- Cools an upright video board in a drone's nose, also when the drone stands still.
- Datum: the hull's floor, z = 0, and the vertical face of the board's metal shield, y = 0.
- Shield face: 21.4 mm wide, from z 1.1 to z 14.1.
- Heat: 2 W. The board itself sheds some of it from 9.5 cm², its two faces less what the shield covers. Its rear face, 6.2 cm² of this, stands 2.4 mm from the battery bay's wall.
- Allowed rise: 50 K in still air, with up to 40 °C outside.
- Air can enter through the floor below the part and leave upward.
- Room: 23 mm wide between two screw wells, 12 mm deep from the shield to the camera's tilt stops, 17 mm high under connectors and cables.
- Yearly number: 30,000.

Still air moves upward, so the fins stand vertically and the air rises between them from the floor. Six fins, 1 mm thick and 9 mm deep, stand at 4 mm pitch on a 1.2 mm base. The 3 mm gaps leave the air a way through.

The part is 21 mm wide, 10.2 mm deep and 15 mm high, which stays inside the room on every side and covers the shield's height. It has about 20 cm² of surface. In gaps of 3 mm, still air takes only about 5 W/m²K from the fins, and only the gaps' mouths radiate. With the freer outer faces the whole sink averages about 10 W/m²K. The board's open front, 3.4 cm², has about 15, but its rear, 6.2 cm² in a gap of 2.4 mm, only about 5. So 2 W gives 2 / (0.0020 x 10 + 0.00034 x 15 + 0.00062 x 5) = 71 K.

With 2 W, the part therefore misses the allowed 50 K by about 21 K when the drone stands still. Wider gaps would gain only about 7 K at this size. Even a sink that fills the room, with gaps of 4.4 mm, has only about 22 cm² at about 12.5 W/m²K and would rise 2 / (0.0022 x 12.5 + 0.0082) = 56 K. So the video board's designer is asked to hold the board's heat to 1.2 W while the rotors stand, which gives 1.2 / 0.028 = 43 K. Without that limit the part doesn't keep to 50 K. The coefficients are estimates, so the rise is to be tested.

The section is the same all the way up, so it is extruded in 6063 and sawn to length. Corners have a 0.4 mm radius. Black anodising helps it radiate. Heat-conducting tape holds the flat base to the shield.

The model, in FreeCAD:

```python
"""Heat sink. Stands on the floor, with an inlet under each gap between its fins.

The shield's face lies at y = -37 here, and the fins point toward -y.
"""

import FreeCAD as App
import Part
from FreeCAD import Vector

BOARD_T = 1
VIDEO_Y = -34.4
SHIELD_H = 1.6
SINK_FINS, SINK_PITCH, SINK_FIN_T, SINK_FIN_L, SINK_BASE, SINK_H, SINK_R = 6, 4, 1, 9, 1.2, 15, 0.4  # 20 cm2: with the board's 9.5, 2 W would rise about 71 K in still air, so the board is to hold to 1.2 W there, which rise 43 K
SINK_Y = VIDEO_Y - BOARD_T - SHIELD_H


def sink_places(count):
    """The middles of the heat sink's fins, or of the gaps between them."""
    return [((k - (count - 1) / 2) * SINK_PITCH, SINK_Y - SINK_BASE - SINK_FIN_L / 2) for k in range(count)]


width = (SINK_FINS - 1) * SINK_PITCH + SINK_FIN_T
base = Part.makeBox(width, SINK_BASE, SINK_H, Vector(-width / 2, SINK_Y - SINK_BASE, 0))
fins = [
    Part.makeBox(SINK_FIN_T, SINK_FIN_L, SINK_H, Vector(x - SINK_FIN_T / 2, y - SINK_FIN_L / 2, 0))
    for x, y in sink_places(SINK_FINS)
]
sink = base.fuse(fins).removeSplitter()
upright = [e for e in sink.Edges if e.BoundBox.ZLength > SINK_H / 2]
sink = sink.makeFillet(SINK_R, upright)

result = sink
Part.show(result)
```
